At each corner of an air cylinder's end caps, one fastener has two jobs: it clamps the cap by pulling on an M8 tie, and it offers an M8 thread to the outside for mounting the cylinder.

Depths count from the cap's outer face. The cap is aluminium and has a seat 16.4 mm wide, 5 mm deep in the front cap and 5.3 mm in the rear one, whose face alone must bear on the block it is mounted to, then an 11.7 mm hole that runs on into the barrel to 34 mm. The tie comes from inside and its end lies 20 mm deep. Mounting screws reach 14 mm in. Nothing may stand out of the face.

It is tightened from outside to 10 N m, about 6.3 kN of pull. Eight go into each cylinder, so 400 a year.

A sleeve nut tapped right through does both jobs: the tie enters its foot, the mounting screw its head. It is 32 mm long, so the tie gets 12 mm of thread and the mounting screw more than 9.

The head is 15.9 mm wide and 5 mm high, flush in the front cap and 0.3 mm under the face in the rear one. It presses the aluminium with 6,300 N / 91 mm² = 69 MPa. The 11.3 mm sleeve leaves 50 mm² round the thread, or about 125 MPa.

The driving socket has to surround the M8 thread, so it is an 8 mm hexagon, 3.5 mm deep, broached into an 8.2 mm pilot of 4.5 mm. The thread starts below that.

At 400 a year, free-cutting steel turned from bar suits it. It is zinc plated after broaching.

CAD program (build123d, mm):

```python
"""Cap screw. A sleeve nut, tapped right through: the tie goes into its foot, a mounting screw into its head. z = 0 is the head's top."""

import math
from build123d import *

EDGE = 0.5  # chamfer of the head's rim and the sleeve's foot
SPIGOT_EDGE = 0.3
TIE_D = 8
HEAD_D = 15.9
HEAD_H = 5
SLEEVE_D = 11.3
SLEEVE_L = 32
SOCKET_AF, SOCKET_DEPTH, SOCKET_SINK = 8, 3.5, 11
SOCKET_PILOT, SOCKET_PILOT_DEPTH = 8.2, 4.5


def tan(degrees):
    return math.tan(math.radians(degrees))


def section(points, plane=Plane.XZ):
    """A sketch from corners (x, y) or (x, y, radius)."""
    with BuildSketch() as sketch:
        with BuildLine():
            Polyline(*[p[:2] for p in points], close=True)
        make_face()
        for x, y, radius in (p for p in points if len(p) == 3):
            fillet(sketch.vertices().sort_by_distance((x, y, 0))[0], radius)
    return plane * sketch.sketch


h, s, t = HEAD_D / 2, SLEEVE_D / 2, TIE_D / 2
with BuildPart() as screw:
    revolve(section([(SOCKET_SINK / 2, 0), (h - EDGE, 0), (h, -EDGE), (h, -HEAD_H), (s, -HEAD_H), (s, EDGE - SLEEVE_L), (s - EDGE, -SLEEVE_L), (t + SPIGOT_EDGE, -SLEEVE_L), (t, SPIGOT_EDGE - SLEEVE_L),
                     (t, -SOCKET_PILOT_DEPTH), (SOCKET_PILOT / 2, -SOCKET_PILOT_DEPTH), (SOCKET_PILOT / 2, -(SOCKET_SINK - SOCKET_PILOT) / 2 / tan(60))]), Axis.Z)
    with BuildSketch():
        RegularPolygon(SOCKET_AF / 2, 6, major_radius=False)
    extrude(amount=-SOCKET_DEPTH, mode=Mode.SUBTRACT)

result = screw.part
```
